Design the removable lid over a drone's electronics bay. Millimetres: x forward from 2 ahead of the motor bases, y left from the middle, z up from the plane where the upper and lower skins part.

- Lie flush in a skin opening with corners (-395, ±95), (-170, ±95), (-170, ±42) and (-208, ±31), rounded by 5.
- M3 threads at (-387, ±87) and (-178, ±87), their faces 3 under the skin.
- The frame's throat lies inside the screws: (-389, ±76), (-376, ±89), (-189, ±89), (-176, ±76), (-176, ±46.5), (-214, ±35.5), rounded by 4. Foam tape 1.5 thick lines it from 3.4 to 6.4 under the skin and wants squeezing by a third.
- Carry a rocker switch, 19 x 13 cut-out, at (-236, -65), and an 8 button at (-208, -66).
- Hang an antenna at z 19 from M3 screws at (-324, 8) and (-287, -10).
- Tubes of 12 pass below, from (-455, ±25, 0) toward (-180, ±96, -14.3).
- IP54, but the bay must breathe through 6 wide membranes.
- Provide M2 threads for accessories. 200 a year.

Four screws on a lid over 220 long are far apart. Tape squeezed from above would bow the lid up between them and leak. So the seal works sideways: a skirt, 1 thick, enters the throat and presses the tape from 1.5 to 1.0.

The skirt's tip goes in 0.6 clear of the tape, then a ramp of 20 degrees squeezes it. A straight skirt would catch the tape's edge and peel it.

The skin here curves both ways, and the skirt must follow it. Sintered PA12 gives that shape, the bosses and the switch seats in one piece without a tool. The lid is 1 thick, with 0.3 clear all round.

Each corner screw has a level seat on a boss, since the skin slopes. Two longer bosses reach down to the antenna. Six vent holes of 2.2 have flat pads inside for the membranes, and four bosses take M2 inserts. The skirt is relieved where the tubes pass.

The rocker's cut-out is 19 x 13: at 12.7 it would be 0.3 too narrow for the switch.

The two antenna screws pass through the lid inside the seal, in holes of 3.4 that would let water in if nothing closed them. So both heads are bedded in neutral-cure silicone sealant when the antenna is fitted, and afresh whenever a screw has been out.

CAD program (FreeCAD, mm):

```python
"""Top cover."""

import math
import FreeCAD as App
import Part
from FreeCAD import Vector

TAIL_X = -603  # the ground when it stands: tail, wingtips and feet end here
EDGE = 0.7  # half the thickness of every trailing edge
DRAFT = math.tan(math.radians(3))
ROOT_Y = 108
BROW_X = -4
SHOULDER_X = -63
HINGE_ROOT_X = -294
BODY_ROWS = {  # trailing edge, and heights above the parting
    0: (TAIL_X, (53, 56, 52, 41, 30, 10)),
    27: (-570, (50.5, 53.5, 49, 38, 26.5, 9)),
    54: (-537.5, (44, 48, 44, 34, 23, 8)),
    81: (-505, (35.5, 40.5, 38, 29, 19.5, 6.5)),
    ROOT_Y: (-472, (31, 37, 35, 26, 16, 5.5)),
}
BROW = {0: 44, 27: 40.5, 54: 37, 81: 33.5, ROOT_Y: 30}  # heights at BROW_X
SPAR_X = -180
LONGERON_D = 12
LONGERON_FROM, LONGERON_UNDER_SPAR = (-455, 25, 0), (SPAR_X, 96, -14.3)
WALL = 1.0  # sintered covers
SEAM = 0.3
GASKET = 1.0
HATCH_R, SCREW_IN, BOSS_DROP = 5, 8, 3
COVER = [(-395, 95), (-395, -95), (-170, -95), (-170, -42), (-208, -31), (-208, 31), (-170, 42), (-170, 95)]
THROAT = [(-389, 76, 4), (-376, 89, 4), (-189, 89, 4), (-176, 76, 4), (-176, 46.5, 4), (-214, 35.5, 4)]  # half of the opening under it, with radii
COVER_SKIRT = [(-GASKET, WALL / 2), (-GASKET, 6.4), (-2.1, 9.4), (-3, 9.4), (-GASKET - WALL, 6.4), (-GASKET - WALL, WALL / 2)]
COVER_SCREWS = [(x, y) for x in (-395 + SCREW_IN, -170 - SCREW_IN) for y in (SCREW_IN - 95, 95 - SCREW_IN)]
COVER_INSERTS = [(x, s * y) for x, y in ((-374, 81), (-184, 78)) for s in (-1, 1)]
COVER_VENTS = [(-373, -71), (-373, 71), (-183, -69), (-183, 69), (-329, -11), (-293, 14)]
VENT_D, VENT_SEAT = 2.2, 1.4
ANTENNA_SCREWS, ANTENNA_Z = [(-324, 8), (-287, -10)], 19
ROCKER_AT, ROCKER_SINK, BUTTON_AT = (-236, -65), 2, (-208, -66)


def placed(place, shape):
    return shape.transformed(place.toMatrix())


def block(x0, x1, y0, y1, z0, z1):
    return Part.makeBox(x1 - x0, y1 - y0, abs(z1 - z0), Vector(x0, y0, min(z0, z1)))


def rod(d, z0, z1, x=0, y=0):
    return Part.makeCylinder(d / 2, abs(z1 - z0), Vector(x, y, min(z0, z1)))


def grown(points, by):
    """The polygon with every side moved out by so much."""
    ring = [Vector(p[0], p[1], 0) for p in points]
    turn = math.copysign(1, sum(a.cross(b).z for a, b in zip(ring, ring[1:] + ring[:1])))
    normals = [(b - a).normalize().cross(Vector(0, 0, turn)) for a, b in zip(ring, ring[1:] + ring[:1])]
    return [p + (m + n) * (by / (1 + m.dot(n))) for p, m, n in zip(ring, normals[-1:] + normals, normals)]


def outline(points, radius=0, grow=0):
    """A flat face through the corners, each rounded by its own third number or by radius."""
    ring = grown(points, grow)
    runs = []
    for a, b, c, given in zip(ring[-1:] + ring, ring, ring[1:] + ring[:1], points):
        r = given[2] if len(given) > 2 else radius
        u, v = (a - b).normalize(), (c - b).normalize()
        half = math.acos(u.dot(v)) / 2
        reach = r / math.tan(half)
        runs.append((b + u * reach, b + (u + v).normalize() * (r / math.sin(half) - r), b + v * reach))
    edges = []
    for this, after in zip(runs, runs[1:] + runs[:1]):
        edges.append(Part.Arc(*this).toShape())
        edges.append(Part.makeLine(this[2], after[0]))
    return Part.Face(Part.Wire(edges))


def prism(face, z0, z1):
    return face.translated(Vector(0, 0, z0)).extrude(Vector(0, 0, z1 - z0))


def station(y, lean=0):
    """Gives the points of a half section at span y; a station that ends a moulding leans by its draft."""
    return lambda x, h: Vector(x, y + lean * DRAFT * h, h)


def run(at, x0, x1, heights, slope0, slope1):
    """A smooth run from x0 aft to x1 through evenly spaced heights."""
    n = len(heights) - 1
    step = (x0 - x1) / n
    points = [at(x0 - k * step, h) for k, h in enumerate(heights)]
    first, last = [at(-step, slope * step) - at(0, 0) for slope in (slope0, slope1)]
    # tangents at the inner points that keep the curvature continuous
    ways = [first] + [Vector() for _ in range(n - 1)] + [last]
    for _ in range(40):
        for k in range(1, n):
            ways[k] = ((points[k + 1] - points[k - 1]) * 3 - ways[k - 1] - ways[k + 1]) * 0.25
    poles = [points[0], points[0] + first * (1 / 3)]
    poles += [points[k] * 2 - points[k + 1] + (ways[k] * 2 + ways[k + 1]) * (1 / 3) for k in range(1, n)]
    poles += [points[n] - last * (1 / 3), points[n]]
    curve = Part.BSplineCurve()
    curve.buildFromPolesMultsKnots(poles, [4] + [1] * (n - 1) + [4], [float(k) for k in range(n + 1)], False, 3)
    return curve.toShape()


def body_half(inset=0):
    """The left half of the centre body; it runs on past the nose's seam, where it is trimmed."""
    sections, past = [], 12
    split_x = HINGE_ROOT_X
    for y, (trailing, above) in BODY_ROWS.items():
        at = station(y - inset, -1) if y == ROOT_Y else station(y)
        h = [max(v - inset, -inset / 4) for v in (*above, EDGE)]
        step, last = (SHOULDER_X - split_x) / 4, (split_x - trailing - inset) / 2
        rise = 1.7 * (h[1] - h[0]) / step
        fall = ((h[4] - h[3]) / step * last + (h[5] - h[4]) / last * step) / (step + last)
        middle = run(at, SHOULDER_X, split_x, h[:5], rise, fall)
        rear = run(at, split_x, trailing + inset, h[4:], fall, 0.8 * (h[6] - h[5]) / last)

        shoulder, end = at(SHOULDER_X, h[0]), at(trailing + inset, h[6])
        brow = shoulder + (at(BROW_X, BROW[y] - inset) - shoulder) * (1 + past / (BROW_X - SHOULDER_X))
        below = -inset / 2
        start = at(brow.x + DRAFT * brow.z, below)
        foot = at(end.x - DRAFT * (end.z - below), below)
        sections.append(Part.Wire([
            Part.makeLine(start, brow), Part.makeLine(brow, shoulder), middle, rear,
            Part.makeLine(end, foot), Part.makeLine(foot, start),
        ]))
    return Part.makeLoft(sections, True, False, False, 8)


def both_sides(left):
    return left.fuse(left.mirror(Vector(0, 0, 0), Vector(0, 1, 0)))


BODY = body_half()


def skin_z(x, y):
    """Height of the skin."""
    y = max(abs(y), 0.01)
    plumb = Part.makeLine(Vector(x, y, 1), Vector(x, y, 100))
    return max(v.Z for v in plumb.common(BODY).Vertexes)


def on_skin(x, y, lift=0):
    """A place on the skin: z points out of it, x forward."""
    along = Vector(8, 0, skin_z(x + 4, y) - skin_z(x - 4, y)).normalize()
    across = Vector(0, 8, skin_z(x, y + 4) - skin_z(x, y - 4))
    out = along.cross(across).normalize()
    turn = App.Rotation(along, out.cross(along), out, "ZXY")
    return App.Placement(Vector(x, y, skin_z(x, y)) + out * lift, turn)


def seat(x, y, lift=0):
    """The place of an upright screw whose head bears on the skin."""
    return App.Placement(Vector(x, y, round(skin_z(x, y), 1) + lift), App.Rotation())


VENTS = [on_skin(*p) for p in COVER_VENTS]
ROCKER, BUTTON = on_skin(*ROCKER_AT, -ROCKER_SINK), on_skin(*BUTTON_AT, 0.2)
COVER_SEATS = [seat(*p) for p in COVER_SCREWS]


def flush(x, y):
    """The place of an insert that shows in the upper skin."""
    return seat(x, y, -0.1)


def longeron_way(grow, z0, z1):
    """The room of both longerons, and so much round them."""
    rods = []
    for s in (1, -1):
        start = Vector(LONGERON_FROM[0], s * LONGERON_FROM[1], LONGERON_FROM[2])
        under = Vector(LONGERON_UNDER_SPAR[0], s * LONGERON_UNDER_SPAR[1], LONGERON_UNDER_SPAR[2])
        way = (under - start).normalize()
        rods.append(Part.makeCylinder(LONGERON_D / 2 + grow, z1 - z0, start + way * z0, way))
    return rods


def throat():
    """The opening under the top cover; it leaves the cover's screws outside the seal."""
    return outline(THROAT + [(x, -y, r) for x, y, r in reversed(THROAT)])


def round_throat(section):
    """A ring of that section which follows the upper skin round the throat."""
    faces = []
    middle = (max(p[0] for p in section) + min(p[0] for p in section)) / 2
    for edge in throat().Edges:
        u0, u1 = edge.ParameterRange

        def beside(t, offset):
            u = u0 + (u1 - u0) * t
            # the outline runs clockwise, so its outside is on the left
            return edge.valueAt(u) + edge.tangentAt(u).cross(Vector(0, 0, -1)) * offset

        crosses = edge.valueAt(u0).y * edge.valueAt(u1).y < 0
        for t0, t1 in ((0, 0.5), (0.5, 1)) if crosses else ((0, 1),):  # the skin has a ridge at y = 0
            steps = [t0 + (t1 - t0) * k / 6 for k in range(7)]
            heights = []
            for t in steps:
                p = beside(t, middle)
                heights.append(skin_z(round(p.x, 2), round(p.y, 2)))
            rails = []
            for offset, depth in section:
                curve = Part.BSplineCurve()
                curve.interpolate(
                    Points=[beside(t, offset) + Vector(0, 0, z - depth) for t, z in zip(steps, heights)],
                    Parameters=[float(k) for k in range(7)],
                )
                rails.append(curve.toShape())
            faces += [Part.makeRuledSurface(a, b) for a, b in zip(rails, rails[1:] + rails[:1])]
    skirt = Part.makeCompound(faces)
    skirt.sewShape()
    ring = Part.Solid(skirt.Shells[0])
    if ring.Volume < 0:
        ring.reverse()
    return ring


def lid(points, seats):
    """A cover flush with the skin, with a level seat on a tapered boss for each screw."""
    sheet = prism(outline(points, HATCH_R, -SEAM), 0.5, 70)
    sheet = sheet.common(both_sides(BODY)).cut(both_sides(body_half(WALL)))
    boss = turned([(0, -BOSS_DROP), (3, -BOSS_DROP), (3.8, -1), (3.8, 0), (0, 0)])
    sheet = sheet.fuse([placed(place, boss) for place in seats])
    return sheet.cut([placed(place, hole) for place in seats for hole in (rod(6.2, 0, 3), rod(3.4, -BOSS_DROP, 0))])


def turned(profile):
    """A round piece from its half section: radius and z."""
    points = [Vector(r, 0, z) for r, z in profile]
    face = Part.Face(Part.makePolygon(points + points[:1]))
    return face.revolve(Vector(0, 0, 0), Vector(0, 0, 1), 360)


part = lid(COVER, COVER_SEATS)
part = part.fuse(round_throat(COVER_SKIRT))
part = part.cut(longeron_way(0.5, 50, 90))

pads = [placed(flush(*p), rod(5.6, -4.6, -0.6)) for p in COVER_INSERTS]
pads += [placed(place, rod(7, -VENT_SEAT, -0.5)) for place in VENTS]
pads += [rod(7.6, ANTENNA_Z, seat(*p).Base.z, *p) for p in ANTENNA_SCREWS]
pads.append(placed(ROCKER, block(-13.7, 13.7, -9, 9, -1.5, ROCKER_SINK - 0.5)))
pads.append(placed(BUTTON, rod(15, -2.5, 0)))
for pad in pads:
    part = part.fuse(pad)

part = part.cut([placed(flush(*p), rod(3, -3.6, 2)) for p in COVER_INSERTS])
part = part.cut([placed(seat(*p), hole) for p in ANTENNA_SCREWS for hole in (rod(6.2, 0, 3), rod(3.4, -20, 0))])  # inside the seal: the heads are bedded in silicone sealant
part = part.cut([placed(place, rod(VENT_D, -3, 1)) for place in VENTS])  # they let the bay breathe
part = part.cut([placed(ROCKER, block(-12.5, 12.5, -7.8, 7.8, 0, 6)), placed(ROCKER, block(-9.5, 9.5, -6.5, 6.5, -3, 0))])  # the rocker's seat, and its cut-out of 19 x 13
part = part.cut([placed(BUTTON, rod(13.4, 0, 3)), placed(BUTTON, rod(8.3, -3, 0))])

result = part.removeSplitter()
Part.show(result)
```
